Job: close the inner end of a tow hitch receiver on an unmanned load carrier. A brake disc turns just beyond that end, and a drawbar shank pushed in too far would hit it.

The datum is the centre of the receiver's inner end.

- Receiver: steel box tube 60 × 60 × 4, with a 52 mm square opening.
- Shank: 50.8 mm square.
- The disc's nearest face is 20 mm beyond the datum. Keep at least 10 mm clear of it.
- Load: 5.8 kN from a shank that is rammed in with its pin missing.
- Road dirt and rain.
- 30 a year.

The shank almost fills the opening, so it presses close to the edges and the stop works in shear rather than bending. Over the opening's edge a 4 mm plate sees 5,800 / (4 × 52 × 4) = 7 MPa. Mild steel is ample, and the thickness is chosen for easy welding to the 4 mm tube.

The plate is a laser-cut square of 56 mm. It overlaps the opening by 2 mm all round, and stays 2 mm inside the tube's outer faces. That step gives the fillet weld a place to lie without standing proud. With a throat of 1.4 mm the weld sees 5,800 / (4 × 56 × 1.4) = 18 MPa. The corners have a 4 mm radius.

It sits on the tube's end, so the full depth of the receiver stays free for the shank, and 16 mm remain to the disc. It is coated together with the frame.

The model, in build123d:

```python
"""Hitch stop. Shuts the receiver's inner end, so that no shank reaches the parking disc."""

from build123d import *

BOX_60 = (60, 60, 4)
HITCH_STOP_T = 4


def block(low, high, r=0, along=Axis.Z, mode=Mode.ADD):
    """A box between two corners, with its edges along one axis rounded."""
    box = Solid.make_box(*(Vector(high) - Vector(low)), Plane(Vector(low)))
    add(box.fillet(r, box.edges().filter_by(along)) if r else box, mode=mode)


half = BOX_60[0] / 2 - 2
with BuildPart() as part:
    block((-half, -half, 0), (half, half, HITCH_STOP_T), 4)

result = part.part
```
